- Left side plate, seen from the front, of a camera's tilt unit: it closes the bracket and carries one pivot of the head.
- Datum: tilt axis on the plate's inner face; y to the rear, z up, mm.
- Pivot: Ø4.4, split lengthwise and hollow, turning 180° at up to 320°/s. A spring washer, Ø4.5 x 6.5, presses on the inner face round it with 0.7 N.
- Bracket bosses end on the inner face at (14, 7.4) and (14, -7.4), for 1.4 x 4 screws from outside.
- A servo lies across the bracket. Its back is 5.1 from the inner face, its middle line at y 20, from z -8.2 to 8.0. It must not back out.
- A rest below supports the unit at z -9.5, y 5 to 6.7.
- The nose cover's inside is 8.3 above the axis, rising to 9.8 at y 10.
- A knock puts 4 N on the pivot.
- 200,000 a year.

Everything here lies in one direction, so a flat moulding with its holes cored through does the job. Black ABS, 1.1 mm thick, is stiff enough over this short span and serves as the bearing itself: 4 N / (4.4 x 0.9 mm) = 1 MPa, with only slow, occasional turning.

The bore is Ø4.6. The 0.2 mm of play allows for a pivot made of two halves that may not meet exactly. A small lead-in at the inner face helps it find the pivot.

The outline, 28.7 x 18.7 mm, drops at the front to stay under the nose cover. Its lower edge is straight at z -9.5, so it stands on the rest.

Two screw holes of 1.6 mm lie over the bosses. Two pins, Ø1.5 and 5.05 mm long, end 0.05 mm short of the servo and keep it in its pocket without a further part.

The model, in FreeCAD:

```python
"""Bracket plate. Its inner face lies at x = 0 and its outer face toward -x; the tilt axis, the brief's datum, is at y = -47, z = 34."""

import math
import FreeCAD as App
import Part
from FreeCAD import Vector

STIFF_WALL = 1.1
DRAFT = 0.75
CLEAR_D = 1.6
PIVOT_Y, PIVOT_Z = -47, 34
HOLLOW_PIN_D = 4.4
PLATE_X = 9.8
MODULE = 0.4
HEAD_TEETH = 20
IDLER_TEETH = 33
PINION_TEETH = 16
GEAR_LINE = -11.5
IDLER_REACH = MODULE * (HEAD_TEETH + IDLER_TEETH) / 2
PINION_REACH = IDLER_REACH + MODULE * (IDLER_TEETH + PINION_TEETH) / 2
PINION_AT = (PIVOT_Y + PINION_REACH * math.cos(math.radians(GEAR_LINE)), PIVOT_Z + PINION_REACH * math.sin(math.radians(GEAR_LINE)))
SPLIT_PLAY = 0.2
SERVO_L = 16.2
SERVO_W = 8.2
SERVO_H = 14.5
SERVO_TOP = PINION_AT[1] - SERVO_W / 2 + SERVO_L
SHELF_Z = 24.5
BRACKET_TOP = 43.2
PLATE_OUTLINE = ((-51.4, 28.6), (-43, SHELF_Z), (-25, SHELF_Z), (-22.7, 27.5), (-22.7, BRACKET_TOP), (-37, BRACKET_TOP), (-46.5, 41.6), (-51.4, 39))
PLATE_SCREWS = ((-33, 41.4), (-33, 26.6))


def lean(height, draft=DRAFT):
    return abs(height) * math.tan(math.radians(draft))


def post(at, d, root, tip, draft=DRAFT):
    """A round boss or core pin, d across at its root."""
    return Part.makeCone(d / 2, d / 2 - lean(tip - root, draft), abs(tip - root), Vector(root, *at), Vector(tip - root, 0, 0))


def side_plate():
    points = [Vector(0, y, z) for y, z in PLATE_OUTLINE]
    face = Part.Face(Part.makePolygon(points + points[:1]))
    plate = face.extrude(Vector(-STIFF_WALL, 0, 0))
    corners = [e for e in plate.Edges if e.BoundBox.XLength > STIFF_WALL / 2]
    return plate.makeFillet(1, corners)


def plain_bearing(at, d, way):
    """A bore through a side plate, with a lead-in at its inner face."""
    foot, axis = Vector(0, *at), Vector(way, 0, 0)
    bore = Part.makeCylinder(d / 2, STIFF_WALL, foot, axis)
    return bore.fuse(Part.makeCone(d / 2 + 0.2, d / 2, 0.2, foot, axis))


plate = side_plate()
plate = plate.cut(plain_bearing((PIVOT_Y, PIVOT_Z), HOLLOW_PIN_D + SPLIT_PLAY, -1))
for at in PLATE_SCREWS:
    plate = plate.cut(Part.makeCylinder(CLEAR_D / 2, STIFF_WALL, Vector(0, *at), Vector(-1, 0, 0)))
# two pins back the servo in its pocket
pins = [post((PINION_AT[0], z), 1.5, 0, 2 * PLATE_X - SERVO_H - 0.05) for z in (PINION_AT[1], SERVO_TOP - SERVO_W / 2)]
plate = plate.multiFuse(pins).removeSplitter()

result = plate
Part.show(result)
```
